- Carries two circuit boards on a walking robot's back and takes the floor's blow when the robot falls backward.
- Datum: rear face of the body plate is y = 0 (y runs back); x = 0 in the middle; z = 0 at hip height.
- Body plate: M2.5 bolts at x = ±15, z = 4 and −16.
- Cable ties and screw heads stand 2.8 mm behind that plate within x = ±11.4, from the top down to z = −27.
- Boards: 46 mm wide, z −47 to 16, on four standoffs with 4.2 mm shanks at x = ±19, z = 12 and −41.
- Switch lever tip: y = 46.7, z = −37. Plugs end at y = 36.6, seven at z −2 to 6 and one at z = −33, and are fitted from behind.
- Twelve thin wires come up or down each side and need an anchor before their plugs.
- Robot mass up to 1.2 kg, toppling from standing.
- Needed: 20 a year.

Something has to reach the floor before the switch, yet leave the back open for plugs. Two side cheeks do that. With the web that carries the boards they make one U, laser cut from 2 mm 5052 and bent twice.

The cheeks reach y = 52, which is 5.3 mm beyond the lever tip. They are 50 mm apart inside, so a 46 mm board has 2 mm each side. Their free corners are rounded to 8 mm, and the top edge slopes down toward the back.

The web has a 23.4 mm wide gap from its top down to z = −29. It clears the ties and screw heads by 0.3 mm a side, so the web lies flat on the body plate.

Each cheek has a large window and a 4 × 2 mm slot beside it. A thin tie goes through the slot, round the wires and back through the window. The standoff holes end about 2 mm from the bends, where a cut hole would distort, so they are drilled after bending. Strength in a fall is still to be tested.

The model, in FreeCAD:

```python
"""Guard. The body plate's rear face, y = 0 in the brief, lies at y = 17 here; x and z are the same."""

import math
import FreeCAD as App
import Part
from FreeCAD import Vector

SERVO_H = 40.5
SHEET = 2
BEND_R = 2  # one thickness, the least that 5052 takes
CLEAR_M25 = 2.9
SERVO_FRONT = -25.5
SERVO_BACK = SERVO_FRONT + SERVO_H
CLINCH_HOLE = 4.2
GUARD_W, GUARD_TOP, GUARD_FOOT = 54, 18, -46
GUARD_FRONT, GUARD_BACK = SERVO_BACK + SHEET, 69
CHEEK_SLOPE, CHEEK_R, CHEEK_RIM, CHEEK_ROOT = (32, 0), 8, 7, 12  # the top edge slopes from that y down to that z
GUARD_GAP, GUARD_GAP_FOOT = 23.4, -29  # round the servo's ties and rear screws
GUARD_BOLTS = [(u * 15, z) for u in (-1, 1) for z in (4, -16)]
WINDOW_Y = GUARD_FRONT + CHEEK_ROOT + CHEEK_RIM / 2
CHEEK_SLOT = (4, 2)
CHEEK_BAR = 5.5
HARNESS_TIES_Z = (-28, 0)
BOARDS_Z = -3
POSTS = [(u * 19, y) for u in (-1, 1) for y in (-38, 15)]

X, Y, Z = Vector(1, 0, 0), Vector(0, 1, 0), Vector(0, 0, 1)


def edges_along(solid, way):
    return [e for e in solid.Edges if abs(e.tangentAt(e.FirstParameter).dot(way)) > 0.999]


def rounded(solid, way, r):
    """The solid with all its edges along that way rounded."""
    return solid.makeFillet(r, edges_along(solid, way))


def side_prism(points):
    """Points are (y, z); the prism is as wide as the guard."""
    corners = [Vector(-GUARD_W / 2, y, z) for y, z in points]
    return Part.Face(Part.makePolygon(corners + corners[:1])).extrude(X * GUARD_W)


def channel(block):
    """A bent U from the block: the web in front, the arms out to the back."""
    front = [e for e in edges_along(block, Z) if e.CenterOfMass.y < GUARD_FRONT + 0.01]
    block = block.makeFillet(BEND_R + SHEET, front)
    span = GUARD_W - 2 * SHEET
    inside = Part.makeBox(span, 2 * (GUARD_BACK - GUARD_FRONT - SHEET), GUARD_TOP - GUARD_FOOT + 2 * SHEET,
                          Vector(-span / 2, GUARD_FRONT + SHEET, GUARD_FOOT - SHEET))
    return block.cut(rounded(inside, Z, BEND_R))


def holes(places, d):
    """Through the web; places are (x, z)."""
    return [Part.makeCylinder(d / 2, 3 * SHEET, Vector(x, GUARD_FRONT - SHEET, z), Y) for x, z in places]


def cheek_outline():
    cheek = side_prism([(GUARD_FRONT, GUARD_FOOT), (GUARD_BACK, GUARD_FOOT), (GUARD_BACK, CHEEK_SLOPE[1]), (CHEEK_SLOPE[0], GUARD_TOP), (GUARD_FRONT, GUARD_TOP)])
    return cheek.makeFillet(CHEEK_R, [e for e in edges_along(cheek, X) if e.CenterOfMass.y > GUARD_FRONT + 0.01])


def cheek_window():
    """It leaves a rim of even width at the foot, the back and the slope."""
    slope = (GUARD_TOP - CHEEK_SLOPE[1]) / (GUARD_BACK - CHEEK_SLOPE[0])
    back, foot = GUARD_BACK - CHEEK_RIM, GUARD_FOOT + CHEEK_RIM

    def top(y):
        return CHEEK_SLOPE[1] + (GUARD_BACK - y) * slope - CHEEK_RIM * math.hypot(1, slope)

    window = side_prism([(WINDOW_Y, foot), (back, foot), (back, top(back)), (WINDOW_Y, top(WINDOW_Y))])
    return rounded(window, X, CHEEK_R / 2)


def cheek_slot(side, z):
    """A tie goes through it, round the leads and back through the window."""
    slot = Part.makeBox(GUARD_W, CHEEK_SLOT[1], CHEEK_SLOT[0],
                        Vector(min(side, 0) * GUARD_W, WINDOW_Y - CHEEK_BAR - CHEEK_SLOT[1], z - CHEEK_SLOT[0] / 2))
    return rounded(slot, X, 0.5)


def guard_gap():
    gap = Part.makeBox(GUARD_GAP, 3 * SHEET, 2 * (GUARD_TOP - GUARD_GAP_FOOT),
                       Vector(-GUARD_GAP / 2, GUARD_FRONT - SHEET, GUARD_GAP_FOOT))
    return rounded(gap, Y, SHEET)


guard = channel(cheek_outline())
guard = guard.cut(cheek_window())
for side, z in zip((-1, 1), HARNESS_TIES_Z):
    guard = guard.cut(cheek_slot(side, z))
guard = guard.cut(guard_gap())
for hole in holes(GUARD_BOLTS, CLEAR_M25) + holes([(x, BOARDS_Z + y) for x, y in POSTS], CLINCH_HOLE):
    guard = guard.cut(hole)

result = guard.removeSplitter()
Part.show(result)
```
